Each leg of a shower stool locks with a brass pin that a thumb pushes in. This part pushes it back out and must stay in place by itself inside the tube.

Datum: the tube's axis, level with the pin's centre. The bore is 21 mm. The pin is staked through the spring by a 4.0 mm tenon. At rest its shoulder sits 8.25 mm from the axis, and the spring itself stops it there against the bore. Pressing moves it inward by 7.8 mm. Below the pin, an end plug begins at 21 mm; above it, the bore is free and straight for 200 mm.

The thumb force must stay below 20 N. Water runs through the tube all the time. Four per stool, 400,000 a year.

A V of stainless 301 strip, stamped and folded, braces itself across the bore and needs no fixing. The fold points up, where there is room.

The strip is 13 mm wide, so its edges meet the 21 mm bore at √(10.5² − 6.5²) = 8.25 mm from the axis. That is the stop that the pin needs. The leaves are 0.8 mm thick, and the fold starts 56 mm above the pin.

It is folded 10° wider than it sits, which gives 9.7 mm of preload at the pin. Pressing adds 7.8 mm. With both leaves and the fold bending, the rate is about 0.7 N/mm, so the thumb feels about 12 N. The fold then sees 12 × 59 / 1.39 = about 510 MPa, which hard 301 bears.

The inside radius is 3.2 mm, four thicknesses, to avoid cracks. The free ends have 2 mm corners, and one leaf has a 4.1 mm hole for the tenon.

The part in CadQuery (millimetres):

```python
"""Spring. A V of strip as it sits in the tube: the pin's hole is at z = 0, and the fold points up."""

import math
import cadquery as cq

sin = lambda degrees: math.sin(math.radians(degrees))
cos = lambda degrees: math.cos(math.radians(degrees))
tan = lambda degrees: math.tan(math.radians(degrees))
TUBE_D = 25
TUBE_WALL = 2
TENON_HOLE = 4.1
STRIP_T, STRIP_W, STRIP_R, STRIP_CORNER, SPRING_PAD, SPRING_LEAN = 0.8, 13, 3.2, 2, 14, 5
PAD_X = math.sqrt((TUBE_D / 2 - TUBE_WALL) ** 2 - (STRIP_W / 2) ** 2)  # where the strip's edges meet the bore
FOLD_R = STRIP_R + STRIP_T / 2
FOLD_X = FOLD_R * cos(SPRING_LEAN)
FOLD_Z = SPRING_PAD / 2 + (PAD_X - STRIP_T / 2 - FOLD_X) / tan(SPRING_LEAN)

pad, knee = PAD_X - STRIP_T / 2, SPRING_PAD / 2

# centres of the bends at the knees and at the fold
bend_x, bend_z = pad - FOLD_R, knee - FOLD_R * tan(SPRING_LEAN / 2)
fold_z = FOLD_Z - FOLD_R * sin(SPRING_LEAN)


def v_block(r):
    """The V filled in, out to the face of the strip that bends at radius r."""
    foot = (bend_x + r, -SPRING_PAD / 2)
    knee_start = (bend_x + r, bend_z)
    knee_mid = (bend_x + r * cos(SPRING_LEAN / 2), bend_z + r * sin(SPRING_LEAN / 2))
    knee_end = (bend_x + r * cos(SPRING_LEAN), bend_z + r * sin(SPRING_LEAN))
    fold = (r * cos(SPRING_LEAN), fold_z + r * sin(SPRING_LEAN))
    return (
        cq.Workplane("XZ")
        .moveTo(*foot)
        .lineTo(*knee_start)
        .threePointArc(knee_mid, knee_end)
        .lineTo(*fold)
        .threePointArc((0, fold_z + r), (-fold[0], fold[1]))
        .lineTo(-knee_end[0], knee_end[1])
        .threePointArc((-knee_mid[0], knee_mid[1]), (-knee_start[0], knee_start[1]))
        .lineTo(-foot[0], foot[1])
        .close()
        .extrude(STRIP_W / 2, both=True)
    )


spring = v_block(STRIP_R + STRIP_T).cut(v_block(STRIP_R))
spring = spring.faces("<Z").edges("|X").fillet(STRIP_CORNER)
pin_hole = cq.Workplane("YZ").circle(TENON_HOLE / 2).extrude(TUBE_D / 2)

result = spring.cut(pin_hole)
```
